When a drone lands hard, each of its two splayed legs tries to bend the thin deck that it is bolted under, and a pair of these parts, lying across the deck 18 mm fore and aft of its centre, must take that moment instead. Each part meets four M4 x 25 screws, 80.7 and 95.7 mm to each side of the centre, which pass through the 3 mm deck into leg sockets threaded 13.5 mm deep. At 3 g the ground pushes up with 193 N on each side, 220 mm from the centre; a circuit board 20 mm above the deck and a seal 100.2 mm from the centre limit the room, and 300 parts are needed a year.

At the inner screws the pair carries 193 × (220 − 80.7) = 27 N m, so each beam takes 13.4 N m. A straight bar does this, with its taller side upright.

I use aluminium 6061-T6 bar, 10 mm wide and 12 mm high. The 4.5 mm screw hole leaves 5.5 mm of width, and 5.5 × 12² / 6 = 132 mm³. The stress there is 102 MPa, well under half the alloy's yield strength.

The height also suits the screws. With 12 mm of beam and 3 mm of deck, 10 mm of thread is left in the socket. The 4 mm heads end 16 mm above the deck, below the level of the board.

At 200 mm long, the beam stops just inside the seal and leaves 2 mm of metal beyond the outer holes. It needs only sawing and drilling in a jig, then tumbling and anodising. It is symmetrical, so it fits either way round.

CAD program (CadQuery, mm):

```python
"""Leg beam."""

import math
import cadquery as cq

CLEAR = {2.5: 2.9, 3: 3.4, 4: 4.5}  # clearance holes
PLATE_Z = 332
TRACK = 440
FOAM_D = 36
SPLAY = 23
SKID_Z = FOAM_D / 2
LEG_X = TRACK / 2 - (PLATE_Z - SKID_Z) * math.tan(math.radians(SPLAY))
FOOT_SCREW_X = (-6, 9)
BEAM = (200, 10, 12)  # two beams on the deck tie the leg sockets together, and take their moment
BEAM_HOLES = [side * (LEG_X + x) for side in (1, -1) for x in FOOT_SCREW_X]

result = (
    cq.Workplane("XY")
    .box(*BEAM, centered=(True, True, False))
    .pushPoints([(x, 0) for x in BEAM_HOLES])
    .circle(CLEAR[4] / 2)
    .cutThruAll()
)
```
